A propeller motor's rotor turns in two small bearings on this part at up to 45,000 rpm. Measure heights from the motor's mounting face.

- Bearings: 2 mm bore, inner rings 2.9 mm outside; lower face of the bottom one at 0.2 mm, upper face of the top one at 10.6 mm.
- Aluminium bell: 2.00 mm bore, from 11.2 to 14 mm. It must sit firmly and at the right height. The propeller is screwed to the bell, so drive torque goes from one to the other directly.
- Propeller: 5.5 mm tall hub on the bell's top, centred by a 1.5 mm hole.
- Under the lower bearing a 0.3 mm shim and a 0.4 mm E-clip (DIN 6799, size 1.5) keep the rotor in against 2.7 N of upward thrust.
- Below the mounting face there is 3 mm of depth in a 4.8 mm hole.
- Crashes strike the propeller sideways. 1,200 a year.

Since torque bypasses the shaft, it has three jobs: run true, resist bending in a crash and hold the rotor down. I use 420 stainless, turned, then hardened and ground on its seats.

The running length is 1.99 mm, a sliding fit in the bearings, so the rotor can be drawn out. A collar 2.8 mm across and 0.6 mm thick fills the space between upper bearing and bell. It sets the bell's height and touches only the inner ring.

Above it a 2.02 mm seat presses into the bell, with a short taper to start it. The seat ends 0.1 mm below the bell's top, so it cannot lift the propeller. A 1.5 mm pilot then rises 4 mm into the hub. At the lower end a groove, 1.5 mm in diameter and 0.5 mm wide, takes the clip; the shaft ends at -1.4 mm, inside the hole.

The model, in CadQuery:

```python
"""Motor shaft."""

import cadquery as cq

MOTOR_H = 14
TUBE_TOP = 10.6
BEARING_BORE = 2
BEARING_LOW = 0.2
SHIM_T = 0.3
CLIP_GROOVE = 1.5
CLIP_T = 0.4
CLIP_GROOVE_W = 0.5
COLLAR_D = 2.8
COLLAR_T = 0.6
BELL_UNDER = TUBE_TOP + COLLAR_T
SHAFT_LOW, SHAFT_RUN_D, SHAFT_PRESS_D, PILOT_D, PILOT_H = -1.4, BEARING_BORE - 0.01, 2.02, 1.5, 4
SHAFT_STEP, SHAFT_LEAD_IN = MOTOR_H - 0.1, (0.1, 0.3)  # end of the press seat; its taper, across and along

CLIP_Z = BEARING_LOW - SHIM_T - CLIP_T

run, press, pilot, groove, top = SHAFT_RUN_D / 2, SHAFT_PRESS_D / 2, PILOT_D / 2, CLIP_Z + CLIP_T, MOTOR_H + PILOT_H
shaft = (
    cq.Workplane("XZ")
    .polyline([
        (0, SHAFT_LOW), (run - 0.15, SHAFT_LOW), (run, SHAFT_LOW + 0.15),
        (run, groove - CLIP_GROOVE_W), (CLIP_GROOVE / 2, groove - CLIP_GROOVE_W),
        (CLIP_GROOVE / 2, groove), (run, groove),
        (run, TUBE_TOP), (COLLAR_D / 2, TUBE_TOP), (COLLAR_D / 2, BELL_UNDER), (press, BELL_UNDER),
        (press, SHAFT_STEP - SHAFT_LEAD_IN[1]), (press - SHAFT_LEAD_IN[0], SHAFT_STEP),
        (pilot, SHAFT_STEP), (pilot, top - 0.2), (pilot - 0.2, top), (0, top),
    ])
    .close()
    .revolve(360, (0, 0, 0), (0, 1, 0))
)

result = shaft
```
